This is the insulating body of a plug-in coil for a hydraulic valve, 3,000 a year. It must keep oil splash out and carry away the heat of 23 W, continuously.

Lengths run from the valve's end face, heights from the coil's axis.

- **Inside:** a wound bobbin from 7 to 53 mm, and a steel yoke 42.4 mm outside from 4 to 56 mm, with a steel flux washer 3 mm thick inside each end.
- **Core tube:** 23 mm, with a 25 × 3 mm flange at the valve.
- **Seals:** a 30 × 2 mm O-ring on the valve's face. At the far end a nut presses a 23 × 2.5 mm ring in round the tube, from 56 mm outward.
- **Contacts:** two 2 mm pins at height 30.8 mm, 8 mm apart, point at the valve's terminal box. A foam gasket needs a 1.3 mm gap there.
- **Room:** the valve body lies 24.5 mm below the axis. The box's frame is 19.5 mm wide and open to height 35.8 mm. It must stop the coil from turning when the nut is tightened to 5 N m.

Air round the wires would trap heat and let damp in. I therefore cast the case in epoxy, gelled under pressure round the wound bobbin, yoke and pins, so that it becomes one piece with them.

The barrel is 46.5 mm in diameter, which puts 2.05 mm of resin over the yoke and clears the valve body by 1.25 mm. It is 59.2 mm long and leaves the bobbin's bore open for the tube. A recess 4 mm deep takes the tube's flange.

A tower 19.3 mm wide and 14 mm long encloses the bends of the pins. It fits the box's frame with 0.1 mm on each side, so the frame takes the nut's torque. Its face is set back 1.3 mm for the gasket.

The front groove is 1.55 mm deep and squeezes its ring by 22%. The rear seat is 27 mm wide and squeezes the other by 20%. That ring is pushed in blind by the nut, so the seat opens with a 20° lead-in and rounded edges.

The model, in FreeCAD:

```python
"""Coil case. The film of resin inside the yoke is left out

It stands on its end face: z is the length from the valve's end face, and y the height from the coil's axis.
"""

import FreeCAD as App
import Part
from FreeCAD import Vector
from math import radians, sqrt, tan

UP = Vector(0, 0, 1)
BACK = Vector(0, 1, 0)
ENDS = (-1, 1)
MOULD_DRAFT = 0.5
COIL_RING = (30, 2)
PILOT_H = 48
PILOT_AXIS = 24.5
FLANGE_D = 25
TUBE_D = 23
SLIP = 0.05
GASKET_GAP = 1.3
PANEL_W = 19.5
SOCKET_X = 4
SOCKET_Z = 6
SOCKET_SINK = 4  # out of a finger's reach when the coil is off
COIL_D, COIL_L, COIL_BORE, TOWER_W, TOWER_L, COIL_GROOVE_DEPTH = 46.5, 59.2, TUBE_D + 0.3, PANEL_W - 0.2, 14, 1.55
NUT_GLAND_D = 27
NUT_GLAND_LEAD = 1.4
NUT_GLAND_ANGLE = 20
NUT_GLAND_R = 0.3
YOKE_D, YOKE_WALL, YOKE_AT, YOKE_L, YOKE_ARC, FLUX_T, FLUX_SLIT = 42.4, 2, 4, 52, 315, 3, 2
YOKE_BORE, BOBBIN_AT, BOBBIN_L = YOKE_D - 2 * YOKE_WALL, YOKE_AT + FLUX_T, YOKE_L - 2 * FLUX_T
NUT_GLAND_AT = YOKE_AT + YOKE_L
BARREL_D = 25.7
WINDING_D = 37.6
CHEEK_D, FRONT_CHEEK, REAR_CHEEK, CHEEK_DRAFT = YOKE_BORE - 0.2, 2, 0.85, 0.25
GATE_FLAT = 0.5  # on one side of the cheeks: it keeps the gate's vestige off the yoke
PIN_BLOCK_W, PIN_BLOCK_Y, LEAD_SLOT, LEAD_OUT_D = 14.4, (19.4, 25), 1.2, 0.5
CONTACT_D, CONTACT_FOOT, CONTACT_GRIP, CONTACT_BEND = 2, 21, 6, 3
CONTACT_Y, CONTACT_OUT = PILOT_H - PILOT_AXIS + GASKET_GAP + SOCKET_Z, SOCKET_SINK + CONTACT_GRIP


def block(x, y, z):
    """A box between two values on each axis."""
    return Part.makeBox(x[1] - x[0], y[1] - y[0], z[1] - z[0], Vector(x[0], y[0], z[0]))


def circles(piece, d):
    return [edge for edge in piece.Edges
            if isinstance(edge.Curve, Part.Circle) and abs(2 * edge.Curve.Radius - d) < 0.01]


def turned(*outline, arc=360):
    """A solid of revolution about z, from (diameter, z) corners."""
    points = [Vector(d / 2, 0, z) for d, z in outline]
    return Part.Face(Part.makePolygon(points + points[:1])).revolve(Vector(), UP, arc)


def ring(inner, outer, start, end, arc=360):
    return turned((inner, start), (outer, start), (outer, end), (inner, end), arc=arc)


def rod(corners, d, bend):
    """A round rod through square corners, each rounded to the bend radius."""
    edges, start = [], corners[0]
    for before, corner, after in zip(corners, corners[1:], corners[2:]):
        back, on = (before - corner).normalize(), (after - corner).normalize()
        first, last = corner + back * bend, corner + on * bend
        middle = corner + (back + on) * (bend * (1 - sqrt(0.5)))
        edges += [Part.LineSegment(start, first).toShape(), Part.Arc(first, middle, last).toShape()]
        start = last
    edges.append(Part.LineSegment(start, corners[-1]).toShape())
    profile = Part.Wire([Part.makeCircle(d / 2, corners[0], corners[1] - corners[0])])
    return Part.Wire(edges).makePipeShell([profile], True, False)


def make_bobbin():
    """A block on the front cheek carries the pins and keys the yoke's opening; two ribs key the flux washers."""
    mouth, rear, (low, top), rib = COIL_BORE + 0.45, BOBBIN_L - REAR_CHEEK, PIN_BLOCK_Y, FLUX_SLIT / 2 - 0.1
    bobbin = turned((mouth, 0), (CHEEK_D, 0), (CHEEK_D, FRONT_CHEEK), (BARREL_D, FRONT_CHEEK + CHEEK_DRAFT),
                    (BARREL_D, rear - CHEEK_DRAFT), (CHEEK_D, rear), (CHEEK_D, BOBBIN_L), (mouth, BOBBIN_L),
                    (COIL_BORE, BOBBIN_L / 2))
    bobbin = bobbin.cut(block((CHEEK_D / 2 - GATE_FLAT, CHEEK_D), (-CHEEK_D, CHEEK_D), (0, BOBBIN_L)))
    sections = []
    for y, inset in ((low, 0), (top, (top - low) * tan(radians(MOULD_DRAFT)))):
        x, z = PIN_BLOCK_W / 2 - inset, FRONT_CHEEK - inset
        sections.append(Part.makePolygon([Vector(-x, y, -z), Vector(x, y, -z), Vector(x, y, z),
                                          Vector(-x, y, z), Vector(-x, y, -z)]))
    bobbin = bobbin.multiFuse([
        block((-PIN_BLOCK_W / 2, PIN_BLOCK_W / 2), (BARREL_D / 2, low), (0, FRONT_CHEEK)),
        Part.makeLoft(sections, True, True),
        block((-rib, rib), (BARREL_D / 2, low), (-FRONT_CHEEK, 0)),
        block((-rib, rib), (BARREL_D / 2, WINDING_D / 2), (BOBBIN_L, BOBBIN_L + FRONT_CHEEK)),
    ]).removeSplitter()
    return bobbin.cut(block((-LEAD_SLOT / 2, LEAD_SLOT / 2), (BARREL_D / 2 + 0.1, top), (LEAD_SLOT, 2 * FRONT_CHEEK)))


def make_leads():
    """The start of the wire comes up a slot in the cheek; each end is wrapped round its pin and soldered."""
    front, joint = FRONT_CHEEK + CHEEK_DRAFT, PIN_BLOCK_Y[1] + 2
    inside, slot, first = front + 1, front - LEAD_OUT_D, BARREL_D / 2 + LEAD_OUT_D
    leads = [[Vector(0, first, inside), Vector(0, first, slot), Vector(0, joint, slot), Vector(-SOCKET_X, joint, 0)],
             [Vector(SOCKET_X, first, inside), Vector(SOCKET_X, joint, inside), Vector(SOCKET_X, joint, 0)]]
    pieces = []
    for corners in leads:
        pieces.append(rod(corners, LEAD_OUT_D, LEAD_OUT_D))
        pieces.append(Part.makeCylinder(CONTACT_D / 2 + LEAD_OUT_D, 3 * LEAD_OUT_D,
                                        corners[-1] - BACK * (1.5 * LEAD_OUT_D), BACK))
    return pieces


def make_yoke(wall):
    """Yoke and flux washers are open at the top, so that they form no shorted turn."""
    yoke = ring(YOKE_D - 2 * wall, YOKE_D, 0, YOKE_L, YOKE_ARC)
    return yoke.rotated(Vector(), UP, 270 - YOKE_ARC / 2)


def make_coil_pin(x):
    return rod([Vector(x, CONTACT_FOOT, BOBBIN_AT), Vector(x, CONTACT_Y, BOBBIN_AT), Vector(x, CONTACT_Y, -CONTACT_OUT)],
               CONTACT_D, CONTACT_BEND)


mouth, throat = NUT_GLAND_D + 2 * NUT_GLAND_LEAD * tan(radians(NUT_GLAND_ANGLE)), COIL_L - NUT_GLAND_LEAD

tower_y = CONTACT_Y + 4.5
tower = block((-TOWER_W / 2, TOWER_W / 2), (0, tower_y), (0, TOWER_L))
tower = tower.makeFillet(3, [edge for edge in tower.Edges
                             if abs(edge.CenterOfMass.y - tower_y) < 0.01
                             and abs(edge.CenterOfMass.z - TOWER_L / 2) < 0.01])
case = Part.makeCylinder(COIL_D / 2, COIL_L)
case = case.makeFillet(2, [edge for edge in case.Edges if edge.CenterOfMass.z > COIL_L - 0.01])
case = case.fuse(tower).removeSplitter()
case = case.cut(block((-TOWER_W, TOWER_W), (CONTACT_Y - SOCKET_Z, COIL_D), (0, GASKET_GAP)))
for d, start, depth in ((COIL_BORE, 0, COIL_L), (FLANGE_D + 0.6, 0, YOKE_AT), (WINDING_D, BOBBIN_AT, BOBBIN_L),
                        (NUT_GLAND_D, NUT_GLAND_AT, COIL_L)):
    case = case.cut(Part.makeCylinder(d / 2, depth, Vector(0, 0, start)))
# lead-in for the nut's O-ring, ISO 3601-2
case = case.cut(Part.makeCone(NUT_GLAND_D / 2, mouth / 2, NUT_GLAND_LEAD, Vector(0, 0, throat))).removeSplitter()
gland_edge = max(circles(case, NUT_GLAND_D), key=lambda edge: edge.CenterOfMass.z)
case = case.makeFillet(NUT_GLAND_R, circles(case, mouth) + [gland_edge])
case = case.cut(ring(COIL_RING[0] - 0.7, COIL_RING[0] + 4.7, 0, COIL_GROOVE_DEPTH))
case = case.cut(make_yoke(2 * YOKE_WALL).translated(Vector(0, 0, YOKE_AT)))
for start in (YOKE_AT, BOBBIN_AT + BOBBIN_L):
    case = case.cut(Part.makeCylinder((YOKE_BORE + SLIP) / 2, FLUX_T, Vector(0, 0, start)))
for piece in [make_bobbin()] + make_leads():
    case = case.cut(piece.translated(Vector(0, 0, BOBBIN_AT)))
for side in ENDS:
    case = case.cut(make_coil_pin(side * SOCKET_X))

result = case.removeSplitter()
Part.show(result)
```
